- This piece closes the lower end of a lift carriage's tube and steadies the hydraulic cylinder that stands inside.
- Tube: 180 × 120 outside, wall 10, corners R20.
- Cylinder barrel: 76 across, its axis 10 behind the tube's centre. It hangs from a flange at the tube's top, is lowered in from above, and ends 15 below this piece.
- Other plates lie flat on the tube's sides and back, across the joint.
- The cylinder pushes with up to 33 kN on a 45 mm rod with a 16 mm bore. About 1,850 of rod stands free at full lift.
- Grease, dust and spatter.
- 30 a year.

The barrel hangs from its top flange, so its lower end could sway and the rod would buckle sooner. A plate round that end stops it. With the rod held there and at its foot, the buckling load is π² × 205,000 × 198,000 / 1,850² = 117 kN, 3.5 times the push.

The hole is 78, which leaves 1 mm all round so that the barrel passes from above. It lies 10 behind the middle, so the narrowest rim, at the back, is 11 wide below the bevel.

The outline repeats the tube's, and the upper edge is bevelled 6 at 45 degrees. The weld fills that groove and stays flush, where a fillet would hold the neighbouring plates off the tube.

The side force is small, so 10 mm S355 is enough. It is laser-cut, then bevelled.

The part in CadQuery (millimetres):

```python
"""Carriage foot. The origin is on the barrel's axis, in the lower face; +y is the back."""

import cadquery as cq

RAM_Y = -10
BARREL_D = 76
TUBE_W = 180
TUBE_D = 120
TUBE_R = 20
TUBE_Y = -20
FOOT_T = 10
FOOT_BEVEL = 6
t = FOOT_T
play = 1
bevel = FOOT_BEVEL

plate = (
    cq.Workplane("XY")
    .center(0, TUBE_Y - RAM_Y)
    .rect(TUBE_W, TUBE_D)
    .extrude(t)
    .edges("|Z")
    .fillet(TUBE_R)
    .faces(">Z")
    .edges()
    .chamfer(bevel)
    .faces(">Z")
    .workplane(origin=(0, 0, 0))
    .hole(BARREL_D + 2 * play)
)

result = plate
```
